An idler wheel on a tracked carrier turns with this short axle in two bearings. From the inboard face of the inner bearing outward: the bearings, 30 mm bore and 34 mm over the inner ring, fill 14 mm. The wheel's socket, 30.2 mm in diameter, ends at 22 mm, where the wheel must seat. The wheel's outer face is at 37 mm, with four 4.5 mm holes on a 19 mm circle. Inboard of the bearings there is a 39.4 mm round space, crossed by a screw 7.5 mm away. The track loads the wheel with up to 140 N, 30 mm outboard of the datum. Damp and grit reach the wheel's side. Make four a year.

Bending is small for this diameter. At the outer bearing's middle the moment is 140 N x 19.5 mm = 2.7 N m, and with the four screw holes taken off the section that gives about 1.1 MPa. So PETG will do.

It is printed head down, which makes the journal round but puts the layers across the axis. The wheel's four screws keep those layers pressed together from the nuts' seats, 3.4 mm outboard of the datum, to the journal's end. The head and the first 3.4 mm of the journal are not clamped. Bending is slight there, and even a side pull of 140 N would give only 0.3 MPa on the 519 mm2 that the nut pockets leave. The journal is printed a little fat and turned to 30.04 mm for a light press in the bearings.

The journal is 22 mm long and takes the wheel on its whole end. The head is 36 mm in diameter, with a 33.5 mm land 0.6 mm high, so that only the inner ring is touched. Head and land end 4.6 mm inboard, clear of the crossing screw. Four hexagonal pockets, 8 mm deep, hold the lock nuts, so the wheel comes off with one tool from outside.

The model, in build123d:

```python
"""Idler axle. z = 0 is the inboard face of the inner bearing and +z points inboard, so the journal ends at z = -22. The head is up here, and down in the printer."""

from build123d import *

BOLT_CIRCLE, BOSS_D, LAND_H = 19, 36, 0.6
AXLE_HEAD_H = 4
AXLE_PILOT = 8
NUT_DEEP = 8
NUT_PLAY = 0.4
SLIM_BEARING = (30, 42, 7, 34, 33.5)  # 6806-2RS
PRESS, LEAD_IN, SLIP = 0.08, 0.5, 0.2  # fits of printed pieces
BRIDGE = 0.4  # the steps by which a printed ceiling closes in on a hole
CLEAR = {3: 3.4, 4: 4.5, 5: 5.5}
NUT_AF = {3: 5.5, 4: 7, 5: 8}
UP, DOWN = (Align.CENTER, Align.CENTER, Align.MIN), (Align.CENTER, Align.CENTER, Align.MAX)


def bridge_steps(d, span, align):
    """A slot along y and a square beyond it, at the open locations: straight bridges then carry a hole in a ceiling."""
    Box(d, span, BRIDGE, align=align, mode=Mode.SUBTRACT)
    Box(d, d, 2 * BRIDGE, align=align, mode=Mode.SUBTRACT)


size = SLIM_BEARING
count = 2

length = count * size[2] + AXLE_PILOT
with BuildPart() as axle:
    Cylinder((size[0] + PRESS / 2) / 2, length, align=DOWN)
    chamfer(axle.edges().group_by(Axis.Z)[0], LEAD_IN)
    Cylinder(size[4] / 2, LAND_H, align=UP)
    with Locations((0, 0, LAND_H)):
        Cylinder(BOSS_D / 2, AXLE_HEAD_H, align=UP)
    chamfer(axle.edges().group_by(Axis.Z)[-1], LEAD_IN)
    with BuildSketch(Plane.XY.offset(LAND_H + AXLE_HEAD_H)):
        with PolarLocations(BOLT_CIRCLE / 2, 4, 45):
            RegularPolygon((NUT_AF[4] + NUT_PLAY) / 2, 6, major_radius=False, rotation=30)
    extrude(amount=-NUT_DEEP, mode=Mode.SUBTRACT)
    with Locations((0, 0, LAND_H + AXLE_HEAD_H - NUT_DEEP)):
        with PolarLocations(BOLT_CIRCLE / 2, 4, 45):
            Cylinder(CLEAR[4] / 2, length, align=DOWN, mode=Mode.SUBTRACT)
            with Locations(Rot(0, 0, 90)):
                bridge_steps(CLEAR[4] + SLIP, NUT_AF[4], DOWN)

result = axle.part
```
